- Anchors the two flat springs in a pocket knife's back and clamps the handle together.
- Stack, 12.6 mm: wood 2.8, brass 0.8, spring 2.3, brass 0.8, spring 2.3, brass 0.8, wood 2.8. Holes are made to suit the pin.
- At the more heavily loaded of its two places, the centre is 2.5 mm from the handle's back edge.
- Loads from one spring, shared by the brass plates beside it: 580 N across the handle each time a blade passes its corner, and up to 850 N along it in a hard cut.
- The wood shrinks and swells, so the clamping must not depend on it.
- Ends flush with the wood, to be sanded and polished with it. Sweat and rain.
- Two a knife: 40,000 a year.

Wood cannot carry the clamping, so the heads go through it. Each is a 2.4 mm cylinder, 2.8 mm long, whose shoulder bears on the brass. The ring of contact is π/4 × (2.4² − 2²) = 1.38 mm² as designed; the head upset at assembly will be rounder at its root and bear on less. Because the head is the same width all the way out, sanding the handle never weakens it.

The shank is 2 mm. Double shear is 850 / (2 × 3.14) = 135 MPa at worst and 92 MPa from the spring alone. A thicker pin would eat into the 1.5 mm of brass left behind the hole.

Nickel silver wire takes these stresses, resists sweat and is soft enough to upset cold. The first head is formed on a heading machine and the shank is ground to a close slip fit. In the press the shank swells to fill its holes, which takes out the play.

The model, in CadQuery:

```python
"""Spring pin. Upset in a press, it has swollen to fill its holes."""

import cadquery as cq

COVER_T = 2.8  # wooden scales
LINER_T = 0.8
SPRING_T = 2.3
SIDE_T = COVER_T + LINER_T
STACK_T = 2 * (SIDE_T + SPRING_T) + LINER_T
PIN_D = 2
HEAD_D = 2.4


def long_head(d):
    """It fills its hole in the scale and bears on the liner, so the stack is clamped by metal alone."""
    head_r = (d + HEAD_D - PIN_D) / 2
    return [(0, 0), (head_r, 0), (head_r, COVER_T), (d / 2, COVER_T)]


def revolved(profile):
    return cq.Workplane("XZ").polyline(profile).close().revolve(360, (0, 0, 0), (0, 1, 0))


head = long_head(PIN_D)
length = STACK_T

result = revolved(head + [(r, length - z) for r, z in reversed(head)])
```
